- Lower half of the ball joint under a trailer mover's tower; the tower swivels and tilts in it, or is locked upright.
- Datum: the ball's centre. Ball 35.9, greased.
- A retaining ring, 22 high, stands level with the centre. Its top 6 has an M45 x 1 thread; below that it is 43.7 across. Screwed home, it is then eased back by up to a quarter turn, until the knobs' studs can pass through its four windows to the ball.
- Four M6 knobs point at the axis, 11 above the centre. Their hubs come to 32 from the axis when tight.
- A steel foot plate, 6 thick with a hole of 20.3, has its top 23 below the centre. The joint to it is permanent.
- The tower's collar has a flat underside, 47 across, 28.5 above the centre. It must come to rest on this piece at 15 degrees of tilt. Locked, it is screwed down to 22.
- Loads: 2,600 N sideways, 2,940 N down; locked, the ball lifts the ring with up to 44 kN.
- 1,000 a year, outdoors.

Everything here is round about one axis, so the socket is turned from 60 mm bar. That size leaves 7.5 of wall outside the thread and 2 before the knobs' hubs. S355 can be welded to the foot plate, and a spigot of 20, 4 long, centres it there.

The cup is a half sphere of 36, with a well of 16 drilled below it for grease. A shoulder at the ball's centre stops the ring. Above it the bore is 43.9, then M45 x 1 over the top 7.

The top face lies 22 above the centre, level with the ring when that is screwed home, so the locked collar can stand on both. Eased back, the ring stands up to 0.25 higher; the collar then stands on the ring alone, which passes the load on through its thread. From a radius of 28 outward the rim is bevelled by 15 degrees. The tilted collar then lands along a line of the bevel, about 1.7 long, instead of on one point of an edge. Four radial M6 threads take the knobs.

The model, in FreeCAD:

```python
"""Ball socket. About the ball's centre, where a shoulder stops the retaining ring."""

import math
import FreeCAD as App
import Part
from FreeCAD import Vector

LEAD_IN = 0.5
DECK_Z = 168
SLIP = 0.2
FOOT_T = 6
SOCKET_D, SOCKET_TOP = 60, 219
CUP_D = 36
BALL_Z = 197
GREASE_WELL = (16, 18)
SOCKET_SPIGOT = (20, 4)
KNOB_Z = 208
COLLAR_Z = 225.5
KEEPER_D = 45
KEEPER_PITCH = 1
KEEPER_THREAD = 6
KEEPER_SKIRT = 43.7
TILT = 15
RIM_BREAK = 0.3


def turned(profile):
    """A solid of revolution about z from (radius, z) corners."""
    points = [Vector(x, 0, z) for x, z in profile]
    face = Part.Face(Part.makePolygon(points + points[:1]))
    return Part.makeSolid(face.revolve(Vector(0, 0, 0), Vector(0, 0, 1), 360))


def drilled(d, deep, point=140):
    """What a drill takes out, from z = 0 down."""
    return turned([(0, 0), (d / 2, 0), (d / 2, -deep), (0, -deep - d / 2 / math.tan(math.radians(point / 2)))])


SOCKET_Z = DECK_Z + FOOT_T
KEEPER_H, KEEPER_PILOT = SOCKET_TOP - BALL_Z, KEEPER_SKIRT + SLIP


def socket_rim():
    """From the top face to the outside: a bevel on which the collar's underside lies at full tilt."""
    tilt, r = math.radians(TILT), SOCKET_D / 2 - RIM_BREAK
    start = (COLLAR_Z - BALL_Z - KEEPER_H * math.cos(tilt)) / math.sin(tilt)
    low = KEEPER_H - (r - start) * math.tan(tilt)
    return [(start, KEEPER_H), (r, low), (SOCKET_D / 2, low - RIM_BREAK)]


r, thread, pilot, top, low, spigot = SOCKET_D / 2, KEEPER_D / 2, KEEPER_PILOT / 2, KEEPER_H, SOCKET_Z - BALL_Z, SOCKET_SPIGOT[0] / 2
end, threaded = low - SOCKET_SPIGOT[1], top - KEEPER_THREAD - KEEPER_PITCH
socket = turned([(0, end), (spigot - LEAD_IN, end), (spigot, end + LEAD_IN), (spigot, low), (r, low), *socket_rim()[::-1], (thread, top), (thread, threaded), (pilot, threaded), (pilot, 0), (0, 0)])
socket = socket.cut(Part.makeSphere(CUP_D / 2))
socket = socket.cut(drilled(*GREASE_WELL))
for axis in (Vector(1, 0, 0), Vector(0, 1, 0)):  # M6 for the knobs
    start = Vector(0, 0, KNOB_Z - BALL_Z) - axis * (r + 1)
    socket = socket.cut(Part.makeCylinder(6 / 2, 2 * (r + 1), start, axis))

result = socket
Part.show(result)
```
